A robot's harness rises through the middle of its waist drive, where parts spin in grease. Something that stands still must line that passage.

Heights are from the underside of the bearing holder, upwards.
- Holder: a 30 mm hole up to height 5, with a recess 44.5 mm across and 1.7 mm deep in the underside. The waist motor's flange lies against that underside, its edge 20.25 mm from the passage's axis; it is fitted later.
- Gear and reducer input: bore 31 mm, spinning at up to 3,130 rpm.
- Turret: carries a 28 × 40 × 7 lip seal at height 97 to 104, and swings ±170° at up to 63 rpm. The seal is in place, lip downwards, before the holder comes up from below.

Grease must not leak down past the holder. Give the cables as much bore as you can; they slide and twist inside. Annual need: 1,000.

The seal fixes the outside at 28 mm, which also leaves 1.5 mm to the spinning bore. For the cables I want a thin wall, so I take steel: C45 hollow bar with a 25 mm bore, turned to a 1.5 mm wall. The tube ends at height 104 mm, level with the top of the seal.

The outside is ground where the lip runs. It needs no hardening, as the lip slides at only π × 0.028 × 63 / 60 = 0.09 m/s.

The top is too blunt to enter the seal by itself. It comes up against the lip, where a 28 mm seal wants a lead-in from about 25.5 mm. Cut into the tube, that would leave the cables a sharp edge of 0.25 mm, so the outside tapers only to 27 mm, at 20° over the last 1.4 mm, above the lip's track. On that 27 mm edge the lip could fold or be cut, and grease would then run down inside the tube. So the tube is fitted with a greased plug in its upper mouth, tapered from 25 mm at the tip to 27.4 mm where it sits on the tube's end; its rim keeps the lip off the edge. Afterwards a rod from below pushes the plug out upwards, and it is taken away through the turret for the next tube. The model below has only the tube and still lacks this plug.

At the foot a 30.04 mm step is pressed into the holder's hole, 0.04 mm tight, and keeps the grease in. Below it a 44 mm collar, 1.5 mm thick, fills the recess and ends 0.2 mm inside the underside. The motor's flange overlaps its edge by 1.75 mm, so the tube can't work its way out and needs no screws. A 1 mm chamfer at the lower mouth and 0.5 mm at the top spare the cables. The steel is blackened.

The model, in CadQuery:

```python
"""J1 cable tube."""

import cadquery as cq

# half section (r, z), with its chamfers drawn in
J1_TUBE = [
    (12.5, 0.2 + 1), (12.5 + 1, 0.2),
    (22, 0.2), (22, 1.7), (15.02, 1.7),
    (15.02, 5.5 - 0.5), (15.02 - 0.5, 5.5),
    (14, 5.5), (14, 102.6), (13.5, 104),
    (12.5 + 0.5, 104), (12.5, 104 - 0.5),
]  # the motor's flange traps its collar; a plug in its tapered top leads it into the seal

result = cq.Workplane("XZ").polyline(J1_TUBE).close().revolve(360, (0, 0), (0, 1))
```
